One hose feeds five digits of an exercise glove, and this piece divides the air inside a small box on the back of the hand. We build 20,000 a year.

Datum is the centre of the piece, at the height of all the tube axes; x runs across the hand and y toward the fingers. Four silicone tubes, 8 x 4 mm, leave forward at x = -19.5, -6.5, 6.5 and 19.5. A fifth leaves backward at x = -21, and the 6 x 4 supply hose enters from behind at x = 21. Tubes start at y = 6 and -6. Ribs of the box, 1.2 mm thick and centred at y = 7.3 and -7.3, clamp them there.

Screw posts 7 mm in diameter stand at x = 28.6 and -28.6. Cradles carry the piece at z = -4, and a separate cover that follows your outline is welded on at z = 4. Pressure is -0.8 to 1.5 bar, with a proof of 2.

Six tube ends on one common chamber need no tees and no inner passages. I mould an open trough in ABS, 49.6 x 12 x 8 mm, which leaves 0.3 mm to each post and 0.7 mm to the ribs. The top rim is flat and about 1.3 mm wide, for the weld.

The floor is 1.4 mm thick. At 2 bar over the 9.2 mm inner width it sees about 6.5 MPa, well within ABS. The cover is pushed off with about 86 N, which the weld round the rim must hold.

Each barb is 5 mm long, with a 4.4 mm stem and a 4.9 mm ridge for the 4 mm bore. The ridge starts 2.5 mm from the wall, so the ribs clamp the tube on the plain stem behind it. The bores widen outward from about 2.1 to 2.2 mm.

The barbs share one plane and point only forward or back. The mould parts through them, and two slides carry all six core pins.

The model, in build123d:

```python
"""Distributor. One chamber with six barbs"""

from build123d import *

DRAFT = 1
TUBE_D, HOSE_D, TUBE_BORE = 8, 6, 4
BARB_D, BARB_STEM, BARB_L, BARB_BORE = 4.9, 4.4, 5, 2.2          # for tube of 4 mm bore
FRONT_PORTS, LOOP_PORT, HOSE_PORT = (-19.5, -6.5, 6.5, 19.5), -21, 21
CHAMBER_L = 49.6
CHAMBER_W = 12
CHAMBER_H = 8
CHAMBER_R = 2
CHAMBER_WALL = 1.4


def turned(outline):
    """A round piece about y from its half section (radius, y)."""
    with BuildPart() as piece:
        with BuildSketch():
            Polygon(*outline, align=None)
        revolve(axis=Axis.Y)
    return piece.part


def barb(root, way=1):
    """The outside of a barb, from its root to its tip."""
    return [(BARB_STEM / 2, root), (BARB_STEM / 2, root + way * BARB_L / 2), (BARB_D / 2, root + way * BARB_L / 2), (TUBE_BORE / 2, root + way * BARB_L)]


def box_ports():
    """Each port of the box: x, the face it is in, and its diameter."""
    return [*[(x, 1, TUBE_D) for x in FRONT_PORTS], (LOOP_PORT, -1, TUBE_D), (HOSE_PORT, -1, HOSE_D)]


def chamber_outline(inset=0.0):
    with BuildSketch() as outline:
        RectangleRounded(CHAMBER_L - 2 * inset, CHAMBER_W - 2 * inset, max(CHAMBER_R - inset, 0.5))
    return outline.sketch


def chamber_room():
    with BuildPart() as room:
        with BuildSketch(Plane.XY.offset(CHAMBER_H / 2)):
            add(chamber_outline(CHAMBER_WALL))
        extrude(amount=CHAMBER_WALL - CHAMBER_H, taper=DRAFT)
    return room.part


inner, root = CHAMBER_W / 2 - CHAMBER_WALL, CHAMBER_W / 2
stub = turned([(0, inner), (BARB_STEM / 2, inner), *barb(root)[1:], (0, root + BARB_L)])
bore = turned([(0, inner - 0.5), (BARB_BORE / 2 - 0.07, inner - 0.5), (BARB_BORE / 2, root + BARB_L), (0, root + BARB_L)])
ports = [Pos(x, 0, 0) * Rot(0, 0, 90 - 90 * way) for x, way, _ in box_ports()]
with BuildPart() as chamber:
    with BuildSketch():
        add(chamber_outline())
    extrude(amount=CHAMBER_H / 2, both=True, taper=DRAFT)
    with Locations(ports):
        add(stub)
    add(chamber_room(), mode=Mode.SUBTRACT)
    with Locations(ports):
        add(bore, mode=Mode.SUBTRACT)

result = chamber.part
```
